A silver guard covers the rear half of a toy robot's right forearm and carries a small lamp. Places are from the lamp's axis, heights from the forearm's seam. The forearm's half shell runs from 20 mm toward the elbow to 31 mm toward the wrist, with rounded sides; past its first 8 mm it is 36 to 44 mm wide and 16 to 18.4 mm high. Its other half gets no guard. The lamp's lens has a 7 mm body and a 9.6 mm flange, which must seat 21 mm high. The body reaches 4 mm below the flange, into a 7.1 mm hole in the shell. A 3.1 mm hole lies 14 mm toward the wrist and 4.4 mm to one side. A screw with a 4.9 mm head, 10 mm toward the elbow and 12 mm to the other side, must stay within reach of a screwdriver. Knocks are the only load. 100,000 a year.

I treat it as a skin over the forearm: 1.24 mm thick, injection moulded in ABS with the forearm's own shape as the core, then sprayed silver. It lies 0.06 mm off the shell, the room for cement, and wraps both sides down to the seam, so its edge ends in a line that is there anyway.

The guard is 32 mm long at most. Round the lamp it grows into a collar, 14 mm across, whose top stands 21 mm high and supports the lens's flange all round. The hole through it is 7.1 mm at its narrowest. A solid collar would be about 3 mm thick on a 1.24 mm skin, and would sink where the silver shows it. So its underside has a ring-shaped groove, 9.5 mm across inside and 11.9 mm outside, up to a height of 19.8 mm, which leaves 1.2 mm of plastic round it.

A peg of 2.8 mm enters the locating hole. A notch, 5.9 mm wide and open toward the elbow, leaves the screw free, so the arm can be opened without breaking the cemented guard off.

CAD program (CadQuery, mm):

```python
"""Guard right. X runs toward the wrist, Z away from the forearm's seam; the lamp's axis stands at X 64, Y -1.6."""

import math
import cadquery as cq

TRIM = 1.3  # height of the pegged-on armour plates over the shell, cement gap included
GLUE = 0.06  # cement gap under a plate
DRAFT = 1.5
RIB_DRAFT = 0.6
LAMP_D = 7
FOREARM = [(44, -17.6, 10, 13.6, 2.6), (52, -20, 16, 16.4, 2.6), (62, -21.8, 20, 18, 2.6), (74, -23.1, 21, 18.4, 2.6), (85, -23.1, 20.6, 18.4, 2.6), (95, -20.4, 19.4, 18, 2.6)]
FOREARM_SCREW = (54, -13.6)
GUARD = [(54, -30), (51, -6), (51, 6), (56, 30), (76, 30), (83, 10), (83, -10), (80, -30)]
GUARD_PEG = (78, 2.8)
ARM_LAMP = (64, -1.6)


def tan(angle):
    return math.tan(math.radians(angle))


def through(rows):
    """The values of rows at any x, on curves that pass through them and never overshoot."""
    xs = [r[0] for r in rows]
    rates = [[(v - u) / (b[0] - a[0]) for u, v in zip(a, b)] for a, b in zip(rows, rows[1:])]
    slopes = [rates[0], *([2 * p * q / (p + q) if p * q > 0 else 0 for p, q in zip(a, b)] for a, b in zip(rates, rates[1:])), rates[-1]]

    def at(x):
        x = min(max(x, xs[0]), xs[-1])
        k = min(sum(v <= x for v in xs), len(xs) - 1) - 1
        h = xs[k + 1] - xs[k]
        t = (x - xs[k]) / h
        return [(1 + 2 * t) * (1 - t) ** 2 * a + t * (1 - t) ** 2 * h * p + t * t * (3 - 2 * t) * b + t * t * (t - 1) * h * q for a, b, p, q in zip(rows[k], rows[k + 1], slopes[k], slopes[k + 1])]
    return at


def quarter(n):
    """Control points of a quarter section from its side to its crown. n: 2 an ellipse, 3 full, 6 nearly square."""
    raw = [(math.cos(math.radians(angle)) ** (2 / n), math.sin(math.radians(angle)) ** (2 / n)) for angle in (11, 34, 56, 79)]
    return [(a / raw[0][0], b / raw[-1][1]) for a, b in raw]


def crown(p):
    """A uniform cubic B-spline edge from its 12 control points."""
    knots = [
        p[0],
        (p[1] * 3 + p[2] * 7 + p[3] * 2) / 12,
        *((p[k] + p[k + 1] * 4 + p[k + 2]) / 6 for k in range(2, 8)),
        (p[8] * 2 + p[9] * 7 + p[10] * 3) / 12,
        p[11],
    ]
    ends = [(p[1] - p[0]) * 3, (p[11] - p[10]) * 3]
    return cq.Edge.makeSpline(knots, tangents=ends, parameters=[float(k) for k in range(10)], scale=False)


def hull(rows, grow=0.0, floor=-5, count=10):
    """Half of a flowing body along X, drafted down to floor, and moved out by grow.
    Rows: (x, y0, y1, top, n)."""
    at = through(rows)
    first, last = rows[0][0] - grow, rows[-1][0] + grow

    def moved(x):
        ring = [(at(x - grow * math.sin(k * math.pi / 24)), grow * math.cos(k * math.pi / 24)) for k in range(-12, 13)]
        return x, min(r[1] - d for r, d in ring), max(r[2] + d for r, d in ring), max(r[3] + d for r, d in ring), at(x)[4]

    fine = [moved(first + (last - first) * k / 120) for k in range(121)]
    run = [0]
    for a, b in zip(fine, fine[1:]):
        run.append(run[-1] + math.hypot(b[0] - a[0], max(abs(v - u) for u, v in zip(a[1:4], b[1:4]))))
    spread, sections = through([(s, r[0]) for s, r in zip(run, fine)]), []
    for k in range(count):
        x, y0, y1, top, n = moved(spread(run[-1] * k / (count - 1))[1])
        middle, half = (y0 + y1) / 2, (y1 - y0) / 2
        lean = min(tan(DRAFT), 0.3 * half / top)
        side = [(1, floor), (1, floor / 4), *((a, b * top) for a, b in quarter(n))]
        points = [(-a, h) for a, h in side] + side[::-1]
        tilt = tan(DRAFT) * math.cos(math.pi * k / (count - 1)) ** 3
        points = [cq.Vector(x + tilt * h, middle + a * (half - lean * h), h) for a, h in points]
        sections.append(cq.Wire.assembleEdges([crown(points), cq.Edge.makeLine(points[-1], points[0])]))
    return cq.Workplane(obj=cq.Solid.makeLoft(sections))


# the part of the grown forearm that lies within the guard's outline
outline = (
    cq.Sketch()
    .polygon([*GUARD, GUARD[0]])
    .vertices(cq.selectors.BoxSelector((40, -11, -1), (90, 11, 1)))
    .fillet(4)
)
patch = cq.Workplane("XY", origin=(0, 0, 0.05)).placeSketch(outline).extrude(60, taper=RIB_DRAFT)
plate = hull(FOREARM, TRIM).intersect(patch)

# the lamp's collar
top = 21
collar = (
    cq.Workplane("XZ", origin=(*ARM_LAMP, 0))
    .polyline([(0, 12), (9.4, 12), (9, top - 3.4), (7.4, top - 3.2), (7, top), (0, top)])
    .close()
    .revolve(360, (0, 0, 0), (0, 1, 0))
    .edges(cq.selectors.RadiusNthSelector(2))
    .fillet(0.6)
    .edges(">Z")
    .fillet(0.8)
)
lamp = cq.Workplane("XY", origin=(*ARM_LAMP, 10)).circle((LAMP_D + 0.1) / 2).extrude(14)
# groove under the lamp's collar, against sink marks
groove = (
    cq.Workplane("XZ", origin=(*ARM_LAMP, 0))
    .polyline([(4.67, 12), (6.03, 12), (5.95, top - 1.2), (4.75, top - 1.2)])
    .close()
    .revolve(360, (0, 0, 0), (0, 1, 0))
)
plate = plate.union(collar).cut(lamp).cut(groove)

# the screw stays free
screw = (
    cq.Workplane("XY", origin=(FOREARM_SCREW[0] - 3, FOREARM_SCREW[1], 0))
    .placeSketch(cq.Sketch().rect(11.6, 5.6).vertices().fillet(2.7))
    .extrude(30, taper=-RIB_DRAFT)
)
plate = plate.cut(screw).cut(hull(FOREARM, GLUE))

# locates the guard while its cement sets
plumb = cq.Edge.makeLine(cq.Vector(*GUARD_PEG, 0), cq.Vector(*GUARD_PEG, 200))
skin = max(v.Z for v in plumb.intersect(hull(FOREARM).val()).Vertices())
peg = (
    cq.Workplane("XY", origin=(*GUARD_PEG, skin - 2.4))
    .circle(2.8 / 2)
    .extrude(3)
    .faces("<Z")
    .edges()
    .chamfer(0.3)
)

result = plate.union(peg)
```
